- Joins a dryer's bowl to its bearing housing, and holds the seal that keeps water from the bearings.
- Datum: inner face of the bowl's back, on the spindle axis; depths run to the rear.
- Bowl back: 4 mm thick, hole 80.2 mm, joined for good.
- Lip seal 35 x 47 x 7 mm, flush with the datum. The shaft in it is 35 mm.
- Bearing housing: flange of 120 mm at depth 22 mm, bore 52 mm, four M6 screws from behind on a 100 mm circle, the first 45° from the top.
- In that bore a magnetic-fluid seal, 52 mm outside, begins at depth 26 mm and must be held from the front.
- Nitrogen enters between the two seals from above, by an R1/8 connector.
- Worst load: 845 N of unbalance, turning at 47 Hz, 106 mm in front of the datum.
- Deionized water, dilute peroxide, 80 °C.
- 200 yearly.

Both seals and the bearings share one axis, so this is a turned part. It is 316L, because its front face is wetted and it is welded into the bowl.

From the front come an 80 mm neck, 4 mm long, that fills the back plate's hole; a 120 mm flange, 18 mm thick; and a spigot of 51.95 mm. The spigot centres the housing and, 4 mm long, ends against the fluid seal. A 47 x 7 mm pocket takes the lip seal. The 38 mm bore clears the shaft by 1.5 mm.

The flange's thickness makes room for the gas port: 4 mm of metal remains on each side of the G1/8 thread. A 5 mm hole leads on into the space between the seals.

Four M6 threads, 14 mm deep, end 4 mm short of the flange's front. At the joint the load makes 845 x 0.128 = 108 N m. When it points along two opposite screws, each takes at most 108 / 0.1 = 1,080 N.

The model, in build123d:

```python
"""Seal adapter. Its origin is the datum; z runs to the rear and y up, so here UP points to the rear and REAR points up."""

import math
from build123d import *

G18 = 9.7
BOWL_D = 240
BACK_T = 4
ADAPTER_D, ADAPTER_NECK, ADAPTER_END, ADAPTER_BORE, ADAPTER_PCD = 120, 80, 262, 38, 100
LIP_SEAL = (35, 47, 7)
SHAFT_PURGE_D = 5
SHAFT_PURGE_THREAD = 10
MAG_SEAL_D = 266
BEARING = (25, 52, 15)
UP = (0, 0, 1)
RIGHT = (1, 0, 0)
REAR = (0, 1, 0)
ON, UNDER = (Align.CENTER, Align.CENTER, Align.MIN), (Align.CENTER, Align.CENTER, Align.MAX)
HERE = Location()


def sin(angle):
    return math.sin(math.radians(angle))


def cos(angle):
    return math.cos(math.radians(angle))


def polar(r, angle):
    return r * cos(angle), r * sin(angle)


def bolt_circle(d, start=45, count=4):
    return [polar(d / 2, start + k * 360 / count) for k in range(count)]


def seat(at, out=UP, across=None):
    """A place whose z points along out and whose x along across."""
    return Plane(origin=at, x_dir=across or (REAR if abs(tuple(out)[0]) == 1 else None if tuple(out)[0] else RIGHT), z_dir=out).location


def outline(points, plane=Plane.XY):
    """A closed sketch through corners (u, v) or (u, v, radius)."""
    points = list(points)
    if sum(a[0] * b[1] - a[1] * b[0] for a, b in zip(points, points[1:] + points[:1])) < 0:
        points.reverse()
    with BuildSketch(plane) as sketch:
        Polygon(*[p[:2] for p in points], align=None)
        for p in points:
            if len(p) == 3:
                fillet(sketch.vertices().sort_by_distance((p[0], p[1], 0))[0], p[2])
    return sketch.sketch


def steps(*rows, bore=0):
    """Half section of a turned piece from rows (diameter, from z, to z), rising in z."""
    rim = [p for d, z0, z1 in rows for p in ((d / 2, z0), (d / 2, z1))]
    return outline([(bore / 2, rows[0][1]), *rim, (bore / 2, rows[-1][2])], Plane.XZ)


def drill(seats, d, depth, place=HERE):
    """Holes from each seat down its axis, in the piece that stands at place."""
    with Locations(*[place.inverse() * s for s in seats]):
        Cylinder(d / 2, depth, align=UNDER, mode=Mode.SUBTRACT)


def disc(d, z0, z1, at=(0, 0), mode=Mode.ADD):
    with Locations((*at, z0)):
        Cylinder(d / 2, z1 - z0, align=ON, mode=mode)


def rims(part, d, *zs):
    """The circular edges of that diameter at those heights."""
    return [e for e in part.edges().filter_by(GeomType.CIRCLE) if abs(e.radius - d / 2) < 1e-3 and any(abs(e.arc_center.Z - z) < 1e-3 for z in zs)]


SHAFT_PURGE = seat((0, ADAPTER_D / 2, (BACK_T + ADAPTER_END - BOWL_D) / 2), REAR)  # feeds nitrogen to the room between the two shaft seals

face, spigot = ADAPTER_END - BOWL_D, BEARING[1] - 0.05
with BuildPart() as p:
    revolve(steps((ADAPTER_NECK, 0, BACK_T), (ADAPTER_D, BACK_T, face), (spigot, face, MAG_SEAL_D - BOWL_D), bore=ADAPTER_BORE), Axis.Z)
    disc(LIP_SEAL[1], 0, LIP_SEAL[2], mode=Mode.SUBTRACT)
    chamfer(rims(p, LIP_SEAL[1], 0) + rims(p, spigot, MAG_SEAL_D - BOWL_D) + rims(p, ADAPTER_D, face), 0.8)
    drill([Pos(*at, face) for at in bolt_circle(ADAPTER_PCD)], 6, 14)
    drill([SHAFT_PURGE], SHAFT_PURGE_D, ADAPTER_D / 2)
    drill([SHAFT_PURGE], G18, SHAFT_PURGE_THREAD)

result = p.part
```
